- Filling opening of a drone's spray tank. Operators pour 8 L from a jug, many times a day.
- Datum: the tank's flat filling face, z outward. The face is 62 mm across and has a 44 mm hole; the wall is 2.4 mm polyethylene.
- A bought vented cap with an M52 × 2 internal thread grips the last 13 mm of the neck.
- A bought strainer hangs inside. Its basket is 43.2 mm wide at the top, and its 51 mm sealing rim lies on the neck's end, under the cap.
- The joint to the tank must stay tight against pesticide, sloshing and hard landings.
- 300 a year.

Polyethylene resists the chemicals but hardly takes glue, so the safe joint to this tank is a weld, and that means the same plastic. I turn the neck in HDPE from thick tube; 300 a year don't pay for a threaded mould.

The foot is a flange 60 mm across and 3 mm thick, which uses nearly all of the flat face. Round the 44 mm bore it gives a weld 8 mm wide. The bore runs straight through at the tank hole's size, without a step to hold liquid, and leaves the strainer 0.4 mm a side.

Above the flange comes a relief for the threading tool, then M52 × 2 up to the end at 30 mm. The wall is 2.5 mm at the relief, its thinnest place. The cap's skirt stops 14 mm above the flange. The flat end carries the strainer's rim, which the cap presses down as the seal.

The model, in OpenSCAD:

```openscad
// Filler neck.

$fn = 96;

filler_bore = 44;
neck_thread = [52, 2];
neck_h = 30;

// A weld flange, a relief and a thread of d.
function neck_profile(bore, d, high) =
    let (r = d / 2)
    [
        [bore / 2, 0],
        [r + 4, 0],
        [r + 4, 3],
        [r - 1.5, 3],
        [r - 1.5, 7],
        [r, 7],
        [r, high - 1.5],
        [r - 1.5, high],
        [bore / 2, high]
    ];

module filler_neck() {
    rotate_extrude()
        polygon(neck_profile(filler_bore, neck_thread[0], neck_h));
}

filler_neck();
```
